This is the moving body of the upper horizontal slide in a light three-axis laboratory stage; 300 a year. Measure x from its end face, y from its middle and z from its underside. Two outer guide rails, 35 long and 8 high, have outer faces 50 apart, centres at x 34 and backs at z 7.5; their M4 threads lie 17.5 apart along x and 43 across. Between them runs the lower slide, 31 wide, whose 10 mm wide lug sweeps x 36 to 60 up to z 16.5. A vertical slide, 60 wide, bolts to the end face with four M2.5 screws at y ±27.5, z 3 and 16.5, and is located by two 2.5 mm dowels at y ±27.5, z 12.5; its pillar sweeps 30 wide to x 6.5 and z 17.7, and 20 wide to x 22 from z 8.3 upward. Beyond x 64 a drive with a 9.5 mm stem lies at z 12.5 and pushes the lug through a 4 mm plunger with 40 N. A deck carrying 43 N comes down to z 19.3. A return spring works against the drive with up to 20 N; its 4 mm shoulder screw, 50 long, runs along x at y 0, z 3, and its M3 thread enters this part at x 61. A 2.5 mm stop pin in the lower slide reaches up to z 2 at y -27.5, and its centre sweeps x 10.8 to 24.2.

Everything moves inside this block, so its shape is mostly clearance. I mill it from 6061-T6 plate, 78 × 60 × 19 mm, because it has to be light.

The rail pocket leaves 11.5 mm of roof for counterbored M4 screws. It is 0.3 mm wider than the rails on one side, where two M3 set screws in a 4.7 mm wall push the last rail to its preload. The pocket runs out through the end face, so cages can be fed in.

The lug gets a way 15 mm wide, which leaves a 2 mm roof. The pillar gets a 22.4 mm notch, open at the top, with 1.2 mm of room on each side.

The drive sits in a boss 20 mm wide and 14 long, blended at R5. Its seat is reamed as a whole bore; the upper half is then milled off to 0.3 mm below the drive's line, so that a separate cap can grip the stem. A 5 mm hole lets the plunger through.

CAD program (CadQuery, mm):

```python
"""X carriage."""

import math
import cadquery as cq

PX = (1, 0, 0)
NX = (-1, 0, 0)
NY = (0, -1, 0)
NZ = (0, 0, -1)
SIDES = (-1, 1)
DRILL_POINT = 140
CORNER_R = 3.2  # pocket corners, for a 6 mm cutter
SMALL_PRESS = 0.02  # off the reamer, so that a bought pin under 3 mm presses in


class Holes:
    """Like holes: their mouths, the way in, diameter and depth; tapped if they have a pitch."""

    def __init__(self, name, at, way, d, depth, pitch=0, reamed=False, end="point", counterbore=(0, 0), countersink=0):
        self.name = name
        self.at = at
        self.way = way
        self.d = d
        self.depth = depth
        self.pitch = pitch
        self.reamed = reamed
        self.end = end  # point, flat or through
        self.counterbore = counterbore  # diameter, depth
        self.countersink = countersink  # diameter at the mouth

    @property
    def drill_d(self):
        return round(self.d - 0.2, 1) if self.reamed else round(self.d - self.pitch, 2)

    @property
    def drill_depth(self):
        return self.depth + (0 if self.end == "through" else 0.6 if self.reamed else 1.6 * self.pitch)


TRAVEL = 13
OVERTRAVEL = 0.2  # of a slide beyond each end of its drive, so that no screw forces a stop pin
WIDTH = 60
SIDE = WIDTH / 2
GAP = 1
BASE_H, SADDLE_T, CARRIAGE_H = 25.5, 5, 19
SADDLE_Z = BASE_H + GAP
CARRIAGE_Z = SADDLE_Z + SADDLE_T + GAP
RAIL_H = 8
PAIR_W = 18
RAIL_PITCH, RAIL_HOLE_IN = 17.5, 3.5
GUIDE_SPAN = 32  # between the two rows of rollers
SHOULDER = (GUIDE_SPAN + PAIR_W) / 2  # half the width over the outer rails
OUTER_ROW = SHOULDER - RAIL_HOLE_IN
WALL_MIDDLE = (SHOULDER + SIDE) / 2
RAIL_HOLES = (-RAIL_PITCH / 2, RAIL_PITCH / 2)
WAY = 16.2
PRELOAD_GAP = 0.3  # behind the adjusted rail
STOP_PIN_D, STOP_SLOT_W, STOP_SLOT_DEPTH = 2.5, 2.9, 2.5
STOP_PIN_IN = 5
STOP_SLOT_L = TRAVEL + 2 * OVERTRAVEL + STOP_PIN_D
ANCHOR_THREAD = (3, 0.5)
STEM_D = 9.5
DRIVE_DROP = 6.5  # drive line under the top of its block
BOSS_W, BOSS_L, BOSS_BLEND = 20, 14, 5
CLAMP_GAP = 0.3  # each side of the drive line
CAP_L = 13
CAP_SCREW = 7
CLAMP_DEPTH = 18
X_GUIDE = -11.5  # middle of the X rails; this, X_STOP_X and JOINT_X count from the middle of the lower slide
X_SEAT = SADDLE_T + GAP / 2
X_SPRING_Z = CARRIAGE_Z + 3
X_STOP_X, X_STOP_Y = -28, -WALL_MIDDLE
CARRIAGE_L = 64
JOINT_X = -45.5  # at mid-travel
CARRIAGE_GUIDE = X_GUIDE - JOINT_X
CARRIAGE_SEAT = SADDLE_Z + X_SEAT + RAIL_H - CARRIAGE_Z
CARRIAGE_LINE = CARRIAGE_H - DRIVE_DROP
SEAT_L, WAY_END = 43, 61
LUG_WAY_START, LUG_WAY_HALF, LUG_WAY_TOP = 34.5, 7.5, 17
RECESS_L, RECESS_TOP = 8, 18  # for the pillar's flange
NOTCH_L, NOTCH_HALF = 23.2, 11.2  # for the pillar's head
DRIVE_FACE = CARRIAGE_L + BOSS_L
X_CAP = DRIVE_FACE - CAP_L / 2
CORNER_SCREWS = [(s * WALL_MIDDLE, z) for s in SIDES for z in (3, 16.5)]
JOINT_DOWELS = dict(at=[(0, s * WALL_MIDDLE, 12.5) for s in SIDES], reamed=True, countersink=2.9)
WALL = SIDE - SHOULDER - PRELOAD_GAP
CARRIAGE_RAIL_HOLES = Holes("rail screws", [(CARRIAGE_GUIDE + x, s * OUTER_ROW, CARRIAGE_H) for s in SIDES for x in RAIL_HOLES], NZ, 4.5, CARRIAGE_H - CARRIAGE_SEAT, end="through", counterbore=(8, 5))
CARRIAGE_CLAMP_BORE = Holes("drive seat", [(DRIVE_FACE, 0, CARRIAGE_LINE)], NX, STEM_D, CAP_L + 0.2, reamed=True, end="flat", countersink=10.1)
CARRIAGE_PLUNGER_HOLE = Holes("plunger", [(DRIVE_FACE, 0, CARRIAGE_LINE)], NX, 5, CLAMP_DEPTH, end="through")
CARRIAGE_ANCHOR_HOLE = Holes("spring anchor", [(DRIVE_FACE, 0, X_SPRING_Z - CARRIAGE_Z)], NX, ANCHOR_THREAD[0], DRIVE_FACE - WAY_END, ANCHOR_THREAD[1], end="through", counterbore=(3.3, 9))
CARRIAGE_CAP_HOLES = Holes("clamp screws", [(X_CAP, s * CAP_SCREW, CARRIAGE_LINE - CLAMP_GAP) for s in SIDES], NZ, 3, 7, 0.5)
CARRIAGE_PRELOAD_HOLES = Holes("preload screws", [(CARRIAGE_GUIDE + x, SIDE, CARRIAGE_SEAT - RAIL_H / 2) for x in RAIL_HOLES], NY, 3, WALL, 0.5, end="through")
CARRIAGE_DOWEL_HOLES = Holes("dowels", way=PX, d=STOP_PIN_D - SMALL_PRESS, depth=STOP_PIN_IN, **JOINT_DOWELS)
CARRIAGE_JOINT_HOLES = Holes("housing screws", [(0, y, z) for y, z in CORNER_SCREWS], PX, 2.5, 7.5, 0.45)


def slab(x0, x1, y0, y1, z0, z1, r=0):
    """Extrudes a rectangle, with corner radius r, from z0 to z1."""
    block = cq.Workplane("XY", origin=((x0 + x1) / 2, (y0 + y1) / 2, z0)).rect(x1 - x0, y1 - y0).extrude(z1 - z0)
    return block.edges("|Z").fillet(r) if r else block


def half_section(*corners):
    """A sketch to revolve about Z, from corners (diameter, station)."""
    spots = [(d / 2, station) for d, station in corners]
    points = [p for k, p in enumerate(spots) if math.dist(p, spots[k - 1]) > 1e-6]
    return cq.Workplane("XZ").polyline(points).close()


def drill(body, *sets):
    """Cuts sets of holes, each with its counterbore or countersink, and the drill's run beyond a thread or reamed seat."""
    for h in sets:
        wide, deep = h.counterbore
        mouth = [(wide, 0), (wide, deep), (h.d, deep)] if wide else [(max(h.countersink, h.d), 0), (h.d, max(h.countersink - h.d, 0) / 2)]
        point = h.drill_d / 2 / math.tan(math.radians(DRILL_POINT / 2)) * (h.end == "point")
        section = half_section((0, 0), *mouth, (h.d, h.depth), (h.drill_d, h.depth), (h.drill_d, h.drill_depth), (0, h.drill_depth + point))
        cutter = section.revolve(360, (0, 0, 0), (0, 1, 0)).val()
        for p in h.at:
            body = body.cut(cq.Workplane(obj=cutter.moved(cq.Plane(p, normal=h.way).location)))
    return body


carriage = (
    slab(0, CARRIAGE_L, -SIDE, SIDE, 0, CARRIAGE_H)
    .union(slab(CARRIAGE_L, DRIVE_FACE, -BOSS_W / 2, BOSS_W / 2, 0, CARRIAGE_LINE - CLAMP_GAP))
    .edges("|Z")
    .edges(cq.selectors.BoxSelector((CARRIAGE_L - 1, -BOSS_W / 2 - 1, 0), (CARRIAGE_L + 1, BOSS_W / 2 + 1, CARRIAGE_H)))
    .fillet(BOSS_BLEND)
    # From below: rail seats, and the ways of the cages, the inner rails, the lug and the pillar
    .cut(slab(CARRIAGE_GUIDE - SEAT_L / 2, CARRIAGE_GUIDE + SEAT_L / 2, -SHOULDER, SHOULDER + PRELOAD_GAP, 0, CARRIAGE_SEAT, r=CORNER_R))
    .cut(slab(0, CARRIAGE_GUIDE, -SHOULDER, SHOULDER, 0, CARRIAGE_SEAT))
    .cut(slab(-2 * CORNER_R, WAY_END, -WAY, WAY, 0, CARRIAGE_SEAT + GAP, r=CORNER_R))
    .cut(slab(LUG_WAY_START, WAY_END, -LUG_WAY_HALF, LUG_WAY_HALF, 0, LUG_WAY_TOP, r=CORNER_R))
    .cut(slab(-2 * CORNER_R, RECESS_L, -WAY, WAY, 0, RECESS_TOP, r=CORNER_R))
    .cut(slab(-2 * CORNER_R, NOTCH_L, -NOTCH_HALF, NOTCH_HALF, 0, CARRIAGE_H, r=CORNER_R))
)
stop_slot = cq.Workplane("XY", origin=(X_STOP_X - JOINT_X, X_STOP_Y, 0)).slot2D(STOP_SLOT_L, STOP_SLOT_W).extrude(STOP_SLOT_DEPTH)
carriage = carriage.cut(stop_slot)  # X stop
carriage = drill(carriage, CARRIAGE_RAIL_HOLES, CARRIAGE_CLAMP_BORE, CARRIAGE_PLUNGER_HOLE, CARRIAGE_ANCHOR_HOLE, CARRIAGE_CAP_HOLES, CARRIAGE_PRELOAD_HOLES, CARRIAGE_JOINT_HOLES, CARRIAGE_DOWEL_HOLES)

result = carriage
```
